- Left end of a curtain robot's body; guides and latches the slider that carries its hook. The same piece, turned round, serves the right.
- Datum: x along the track from the middle (left negative), y rearward, z up from the underside. Body: 107 high, ends at x -40.
- Slider: 20.8 mm wide, x -37 to -21.3, moves 15 down and 9 up. Its nose, 8 wide, underside z 35.6 at mid setting, reaches x -39.7. Its shoulders at y ±10 end at z 68.4.
- Latch lever: a 12 mm tab passes outside. Two teeth on each side at 3 mm pitch, y to ±8.4, tips x -35.3, upper face z 60.5, push up with 31 N.
- Hook: 3 mm wire, needs the upper corner open above z 81, y ±5.
- Covers meet it at x -33.
- 2.9 screws along y at x -22.5, z 13.8 and x -15.5, z 82.5, between faces at y ±10.7 and ±12.1.
- Frame barbs: x -21 to -20.2, z 32 and 68.
- 120,000 a year.

Skin, guide and ratchet come out of one ABS moulding, which saves a separate rack on each side. The skin is 1.8 mm. Two walls inside form the slider's channel, 21 mm wide at the skin and opening inward with the draft.

The slot is 12.6 mm wide, so the tab has 0.3 mm on each side. Its lower end at z 20.6 stops the nose after 15 mm, and two ribs at z 77.3 stop the shoulders after 9 mm.

A rack stands behind each edge of the slot, with teeth 1 mm high and 1.4 mm thick. Their holding faces are square and lie along the draw, so they need no slide. Four teeth share 31 N, about 8 N each, or 6 MPa on the face.

The channel walls run on into ears with 3.1 mm holes, which the case screws clamp. Windows between them snap over the frame's barbs. Slides form both. The corner opening has a round bottom at z 80.2.

The model, in CadQuery:

```python
"""Side shell. The left one; turned about Z it is the right one."""

import math
import cadquery as cq

HEIGHT = 107
WIDTH = 80
DEPTH = 47  # the back mirrors the front
CORNER_LOW = 22
CORNER_TOP = 19
BULGE = 55  # radius on which the rim is crowned from front to back
LOBE_Y = 21.2  # half depth of a side shell
LOBE_EDGE = 4
WALL = 1.8
DRAFT = 0.6  # degrees
SLOPE = math.tan(math.radians(DRAFT))
PLAY = 0.2  # between moulded pieces that slide
PANEL_X = 33  # half width
PANEL_LOW = 16  # where its sides turn into the 45 degree corners
PANEL_TOP = 92.5
PANEL_R_LOW = 15
PANEL_R_TOP = 9
SEAM = 0.05  # least gap to the covers
SLOT_W, SLOT_LOW, SLOT_TOP, SLOT_R, SLOT_EDGE = 12.6, 20.6, 70.1, 1.3, 0.5
POCKET_LOW, POCKET_R, POCKET_EDGE = 80.2, 10, 0.6  # the corner opening
CHANNEL_Y = 10.5  # half width of the opening and of the slider's channel, at the skin
CHANNEL_WALL = 1.8
HORN_X, HEEL_X = 19.5, 18  # where the shell ends at top and bottom
PITCH, TOOTH_H, TOOTH_LAND, GAP_LAND = 3, 1, 0.5, 0.6
RACK_X, RACK_Y, RACK_T = -35.3, 7, 1.4  # root of the teeth
STROKE_UP = 3 * PITCH
CASE_SCREWS = [(-22.5, 13.8), (22.5, 13.8), (-15.5, 82.5), (15.5, 82.5)]
EAR_R, EAR_HOLE = 3.4, 3.1
WALL_END_X = -18.8  # where the channel's walls end beside the battery
SNAPS = (32, 68)
SNAP_L = 6
SNAP_X = -20.2
RUNNER_TOP = 68.4  # top of the slider's shoulders, which meet the upper stops
WEB_X = -30.2
PAWL_Z = 60.5


def channel_in(x):
    """Half width of a side shell's channel at x."""
    return CHANNEL_Y + (x + WIDTH / 2) * SLOPE


def lobe_section(plane, inset, reach):
    """Section of the crowned body on a workplane, from its origin out to -reach."""
    y = LOBE_Y - inset
    crown_x = BULGE - reach
    edge_y = LOBE_Y - LOBE_EDGE
    edge_dx = math.sqrt((BULGE - LOBE_EDGE) ** 2 - edge_y**2)
    edge_x = crown_x - edge_dx  # centre of the rounded edge
    k = (BULGE - inset) / (BULGE - LOBE_EDGE)
    rim_x, rim_y = crown_x - k * edge_dx, k * edge_y  # where the rounded edge meets the crown
    return (
        cq.Workplane(plane)
        .moveTo(0, y)
        .lineTo(edge_x, y)
        .tangentArcPoint((rim_x, rim_y), relative=False)
        .tangentArcPoint((rim_x, -rim_y), relative=False)
        .tangentArcPoint((edge_x, -y), relative=False)
        .lineTo(0, -y)
        .close()
    )


def lobe(inset=0.0):
    """The left half of the crowned body, so far under its surface."""
    middle = cq.Plane((0, 0, CORNER_LOW), (1, 0, 0), (0, 0, 1))
    half = lobe_section(middle, inset, WIDTH / 2).extrude(HEIGHT - CORNER_LOW - CORNER_TOP)
    for radius, z, way in ((CORNER_LOW, CORNER_LOW, -1), (CORNER_TOP, HEIGHT - CORNER_TOP, 1)):
        x = radius - WIDTH / 2
        level = cq.Plane((x, 0, z), (1, 0, 0), (0, 0, 1))
        upright = cq.Plane((x, 0, z), (0, 0, -way), (1, 0, 0))
        half = half.union(lobe_section(level, inset, radius).revolve(90, (0, 0), (0, way)))
        half = half.union(lobe_section(upright, inset, radius).extrude(-x))
    return half


def panel(inset):
    """The raised panel, right through from front to back."""
    run = CORNER_LOW
    grow = LOBE_Y * SLOPE - inset
    right = [(PANEL_X - run, PANEL_LOW - run), (PANEL_X, PANEL_LOW), (PANEL_X, PANEL_TOP), (PANEL_X - run, PANEL_TOP + run)]
    return (
        cq.Workplane("XZ", origin=(0, DEPTH, 0))
        .polyline(right + [(-x, z) for x, z in reversed(right)])
        .close()
        .offset2D(grow, "intersection")
        .extrude(2 * DEPTH)
        .edges("|Y").edges(">>Z[1]").fillet(PANEL_R_LOW + grow)
        .edges("|Y").edges(">>Z[-2]").fillet(PANEL_R_TOP + grow)
    )


def wedge(x0, x1, y_in, y_out):
    """A pair of ribs that stand inward from x0 to x1, with their draft."""
    lean = (x1 - x0) * SLOPE
    return (
        cq.Workplane("XY")
        .polyline([(x0, y_in), (x1, y_in + lean), (x1, y_out - lean), (x0, y_out)])
        .close()
        .extrude(HEIGHT)
        .mirror("XZ", union=True)
    )


body = lobe()
surface = body.shells().val()


def on_surface(p):
    """Whether the point is on the outside of the crowned body."""
    return cq.Vertex.makeVertex(p.x, p.y, p.z).distance(surface) < 0.01


def on_pocket_rim(edge):
    """Whether the edge is part of the corner opening's outer rim."""
    p = edge.positionAt(0.5)
    return p.z > POCKET_LOW - 0.1 and abs(p.y) < channel_in(p.x) + 0.05 and on_surface(p)


def on_slot_rim(edge):
    """Whether the edge is part of the slot's outer rim."""
    p = edge.positionAt(0.5)
    return SLOT_LOW - 0.1 < p.z < SLOT_TOP + 0.1 and abs(p.y) < SLOT_W / 2 + 0.1 and on_surface(p)


def side_plane():
    """Workplane at the back of the shell; its coordinates are x and z."""
    return cq.Workplane("XZ", origin=(0, LOBE_Y, 0))


skin_x = -WIDTH / 2
ears = [CASE_SCREWS[0], CASE_SCREWS[2]]
(low_x, low_z), (top_x, top_z) = ears

# the slider's channel, with ears for the case screws
walls = (
    side_plane()
    .polyline([
        (skin_x, low_z - EAR_R - 1), (low_x, low_z - EAR_R), (WALL_END_X, low_z), (WALL_END_X, top_z - EAR_R - 1), (top_x, top_z - EAR_R),
        (top_x, top_z + EAR_R), (-HORN_X, top_z + EAR_R + 1), (-HORN_X, HEIGHT), (skin_x, HEIGHT),
    ])
    .close()
    .extrude(2 * LOBE_Y)
    .union(side_plane().pushPoints(ears).circle(EAR_R).extrude(2 * LOBE_Y))
    .intersect(wedge(skin_x, 0, CHANNEL_Y, CHANNEL_Y + CHANNEL_WALL))
    .cut(side_plane().pushPoints(ears).circle(EAR_HOLE / 2).extrude(2 * LOBE_Y))
)
# windows for the frame's barbs
windows = (
    side_plane()
    .pushPoints([(SNAP_X + PLAY - 1.8 / 2, z) for z in SNAPS])
    .rect(1.8, SNAP_L + 0.8)
    .extrude(2 * LOBE_Y)
    .edges("|Y")
    .fillet(0.3)
)
walls = walls.cut(windows)
# lead-ins
lead_y = channel_in(WALL_END_X) + 0.5
lead_in_y = lead_y - 1 / math.tan(math.radians(58))
for z in SNAPS:
    lead_in = (
        cq.Workplane("XY", origin=(WALL_END_X, 0, z - SNAP_L / 2 - 0.4))
        .polyline([(0, -lead_y), (0, lead_y), (-1, lead_in_y), (-1, -lead_in_y)])
        .close()
        .extrude(SNAP_L + 0.8)
    )
    walls = walls.cut(lead_in)

ledges = [PAWL_Z + k * PITCH for k in range(-13, 4)]
teeth = [p for z in ledges for p in ((RACK_X, z), (RACK_X + TOOTH_H, z), (RACK_X + TOOTH_H, z + TOOTH_LAND), (RACK_X, z + PITCH - GAP_LAND))]
racks = (
    side_plane()
    .polyline([(skin_x, ledges[0] - PITCH), (RACK_X, ledges[0] - 2), *teeth, (skin_x, ledges[-1] + PITCH)])
    .close()
    .extrude(2 * LOBE_Y)
    .intersect(wedge(skin_x, WEB_X, RACK_Y, RACK_Y + RACK_T))
)

# upper stops of the slider
stops = (
    cq.Workplane("YZ", origin=(skin_x, 0, 0))
    .pushPoints([(way * (CHANNEL_Y - 0.5), RUNNER_TOP + STROKE_UP - 0.06 + RACK_T / 2) for way in (-1, 1)])
    .rect(3, RACK_T)
    .extrude(WEB_X - 1 - skin_x, taper=DRAFT)
)
fittings = walls.union(racks).union(stops).intersect(lobe(WALL / 2))

# corner opening
pocket_w, pocket_h = 2 * channel_in(0), HEIGHT / 2
pocket = (
    cq.Workplane(cq.Plane((0, 0, POCKET_LOW + skin_x * SLOPE + pocket_h / 2), (0, -1, 0), (-1, 0, 0)))
    .placeSketch(cq.Sketch().rect(pocket_w, pocket_h).vertices().fillet(POCKET_R))
    .extrude(-skin_x + 1, taper=DRAFT)
)
slot = (
    cq.Workplane("YZ", origin=(skin_x - WALL, 0, (SLOT_LOW + SLOT_TOP) / 2))
    .rect(SLOT_W, SLOT_TOP - SLOT_LOW)
    .extrude(3 * WALL)
    .edges("|X")
    .fillet(SLOT_R)
)

shell = (
    body.cut(lobe(WALL))
    .cut(panel(-SEAM))
    # blunt ends
    .cut(cq.Workplane("XY", origin=(0, 0, HEIGHT)).box(2 * HORN_X, 2 * DEPTH, HEIGHT))
    .cut(cq.Workplane("XY").box(2 * HEEL_X, 2 * DEPTH, HEIGHT))
    .cut(pocket)
    .cut(slot)
    .union(fittings)
)
shell = shell.edges().filter(on_pocket_rim).fillet(POCKET_EDGE)
shell = shell.edges().filter(on_slot_rim).fillet(SLOT_EDGE)

result = shell
```
